The user sets the gap and force of a locking clamp by turning this piece with the fingers. Distances run rearward from its front end, at the setting where the jaws just meet.

- Its front end pushes on the round steel tail of a strut, with 4.1 kN along the axis.
- It runs in a socket tapped M10 x 1.5 from 18.2 to 52.2 mm. Just ahead of the thread is a plain land of 8.5 mm bore, from 17.2 mm.
- Travel: 2.25 mm forward and 18.75 mm back. At least 9.5 mm of thread must stay engaged.
- A plastic grip surrounds the socket and ends at 53.7 mm, with an 11 mm hole.
- The setting must not creep under load.
- Greasy gloves, dust and spatter.
- 20,000 a year are needed.

The travel fixes the front end. A plain nose of 8 mm passes the 8.5 mm land, and a 2 mm cone joins it to the thread. The thread must begin more than 22 mm back, or the cone would meet the land at the forward end of travel. Each millimetre more costs engagement at the other end. At 23.5 mm there are 1.5 mm to spare in front and 10 mm of thread still hold at the back.

The load puts 4100 / 50 = 82 MPa on the nose. 23MnB4 bolt steel carries that and heads cold, so the nose is extruded, the head upset, and thread and knurl rolled. The nose is hardened where the strut's tail rubs. A lead angle of 3 degrees keeps the thread from creeping.

The shank is 61.5 mm long, which leaves 5.5 mm between head and grip when screwed fully in. The head is 18 mm across and 8.5 mm high, with rounded edges for the fingers.

The part in FreeCAD (millimetres):

```python
"""Adjusting screw."""

import FreeCAD as App
import Part
from FreeCAD import Vector

THREAD_D = 10
SCREW_L = 61.5
HEAD_D = 18
HEAD_H = 8.5
NOSE_D, NOSE_L = 8, 23.5  # screwed in, a turn of the socket's thread is to spare; at the back of its travel, 10 mm still hold


def screw_side(shank_r):
    """Corners (r, z) from the nose at z = 0 to the knurled head."""
    return [(0, 0), (NOSE_D / 2, 0), (NOSE_D / 2, NOSE_L - 2), (shank_r, NOSE_L - THREAD_D + 2 * shank_r), (shank_r, SCREW_L),
            (HEAD_D / 2, SCREW_L), (HEAD_D / 2, SCREW_L + HEAD_H), (0, SCREW_L + HEAD_H)]


def circles(shape, r, z):
    """Circular edges of radius r at height z."""
    return [e for e in shape.Edges
            if isinstance(e.Curve, Part.Circle)
            and abs(e.Curve.Radius - r) < 1e-4 and abs(e.Curve.Center.z - z) < 1e-4]


points = [Vector(r, 0, z) for r, z in screw_side(THREAD_D / 2)]
profile = Part.Face(Part.makePolygon(points + [points[0]]))
screw = profile.revolve(Vector(0, 0, 0), Vector(0, 0, 1), 360)

# nose tip and top of the head
screw = screw.makeFillet(0.5, circles(screw, NOSE_D / 2, 0))
screw = screw.makeFillet(1.5, circles(screw, HEAD_D / 2, SCREW_L + HEAD_H))

# underside of the head: at the shank, then at the rim
screw = screw.makeFillet(0.3, circles(screw, THREAD_D / 2, SCREW_L))
screw = screw.makeFillet(1, circles(screw, HEAD_D / 2, SCREW_L))

result = screw
Part.show(result)
```
